Under a 19.5 kg motor whose shaft axis is 88.9 mm above the mounting surface, this foot carries the round steel frame, 165 mm across, and lets the motor replace others without new bolt holes. Distances run back from the motor's front face: 5/16 in bolts stand at 73, 174.6 and 200 mm, 139.7 mm apart across, or at 85.7, 161.9 and 212.7 mm, 123.8 mm apart, and the frame's 3 mm weep holes at 53 and 220 mm, 7 mm off centre underneath, must stay open. The shaft brings 600 N of belt pull, at worst straight up, 27 mm in front of the face, 400 N of thrust toward the rear and 30 N m torque peaks, and 20,000 bases are needed a year.

Only 88.9 − 82.5 = 6.4 mm lies between frame and mounting surface. A 3 mm S235 sheet, pressed to an 82.5 mm cradle, fits there with 3.4 mm to spare and welds readily to the frame.

The plain cradle touches the frame only about 19 mm to each side of centre. Two pressed gussets carry it out to about 48 mm, so side pull meets a wider support.

The wide bolt pattern gets six 8.7 mm holes and the narrow one six slots of the same width. They lie 12.7 mm apart, which leaves 4 mm of metal between them. At the 76.2 mm bolt spacing, pull and thrust load each front bolt with (600 × 188.9 + 400 × 88.9) / (2 × 76.2) = 977 N. Sheet and welds are to be tested at that load plus the torque peak.

The front edge stops at 59.5 mm, and a notch 11 mm deep and 72 mm wide opens the rear edge, so both weep holes stay clear.

The model, in build123d:

```python
"""Base."""

from functools import cache
from math import radians, tan
from build123d import *

AXIS_HEIGHT = 88.9
FOOT_Y, FOOT_HOLE = 69.85, 8.7
FOOT_HOLES = [-73 - d for d in (0, 101.6, 127)]  # 143T and 145T
FOOT_SLOTS, FOOT_SLOT_Y, FOOT_SLOT_LONG = [-85.7 - d for d in (0, 76.2, 127)], 62, 31  # 56 and 56H
SHELL_R = 82.5
BASE_SHEET, BASE_SIZE, BASE_X, BASE_CORNER = 3, 165, -142, 10
BASE_NOTCH = (11, 72)  # at the rear: deep, wide
RIDGE_Y, RIDGE_SLOPE = 35, 24
GUSSET_X, GUSSET_HALF, GUSSET_Y, GUSSET_RAMP, GUSSET_FLANK = -124, 24, 73, 50, 60
DIMPLE_X, DIMPLE_Y, DIMPLE_R, DIMPLE_HIGH = -92, 41.5, 8, 1.2


@cache
def base_form(drop):
    """All that lies under the base's top face (drop = 0) or under its underside (drop = the sheet)."""
    foot, size = BASE_SHEET - drop, BASE_SIZE + 40

    def roof(half, slope, high):
        half -= drop * tan(radians(slope / 2))
        run = tan(radians(90 - slope))
        return [(-half - 5 * run, foot - 5), (half + 5 * run, foot - 5), (half - high * run, foot + high), (-half + high * run, foot + high)]

    with BuildPart() as gusset:
        with BuildSketch(Plane.YZ.offset(GUSSET_X)):
            Polygon(*roof(GUSSET_Y, GUSSET_RAMP, 28), align=None)
        extrude(amount=size, both=True)
        with BuildSketch(Plane.XZ):
            with Locations((GUSSET_X, 0)):
                Polygon(*roof(GUSSET_HALF, GUSSET_FLANK, 28), align=None)
        extrude(amount=size, both=True, mode=Mode.INTERSECT)
        fillet([e for e in gusset.edges() if e.bounding_box().size.Z > 1], 9 - drop)
    with BuildPart() as form:
        with BuildSketch(Plane.YZ.offset(BASE_X)) as section:
            Polygon(*roof(RIDGE_Y, RIDGE_SLOPE, 12), align=None)
            with Locations((0, foot)):
                Rectangle(size, foot + 20, align=(Align.CENTER, Align.MAX))
            fillet([v for v in section.vertices() if abs(v.Y - foot) < 0.01 and abs(v.X) < GUSSET_Y], 14 + drop)
        extrude(amount=size / 2, both=True)
        add(gusset.part)
        fillet(form.edges(Select.NEW), 4 + drop)
        with Locations(Location((BASE_X, 0, AXIS_HEIGHT), (0, 90, 0))):
            Cylinder(SHELL_R + drop, 2 * size, mode=Mode.SUBTRACT)  # the cradle
        fillet([e for e in form.edges(Select.NEW) if abs(e.center().X - BASE_X) < size / 2 - 1], 7 - drop)
        with Locations(*[(DIMPLE_X, side * DIMPLE_Y, BASE_SHEET + DIMPLE_HIGH - DIMPLE_R) for side in (1, -1)]):
            Sphere(DIMPLE_R - drop, rotation=(-90, 0, 0))
    return form.part


def base_outline():
    with BuildSketch() as outline:
        with Locations((BASE_X, 0)):
            Rectangle(BASE_SIZE, BASE_SIZE)
        with Locations((BASE_X - BASE_SIZE / 2, 0)):
            Rectangle(2 * BASE_NOTCH[0], BASE_NOTCH[1], mode=Mode.SUBTRACT)
        fillet([v for v in outline.vertices() if abs(v.Y) > FOOT_Y], BASE_CORNER)
        fillet([v for v in outline.vertices() if abs(v.Y) < FOOT_Y], BASE_NOTCH[0] / 2 - 0.5)
    return outline.sketch


with BuildPart() as base:
    with BuildSketch(Plane.XY.offset(-1)):
        add(base_outline())
        with Locations(*[(x, side * FOOT_Y) for x in FOOT_HOLES for side in (1, -1)]):
            Circle(FOOT_HOLE / 2, mode=Mode.SUBTRACT)
        with Locations(*[(x, side * FOOT_SLOT_Y) for x in FOOT_SLOTS for side in (1, -1)]):
            SlotOverall(FOOT_SLOT_LONG, FOOT_HOLE, rotation=90, mode=Mode.SUBTRACT)
    extrude(amount=40)
    add(base_form(0), mode=Mode.INTERSECT)
    add(base_form(BASE_SHEET), mode=Mode.SUBTRACT)

result = base.part
```
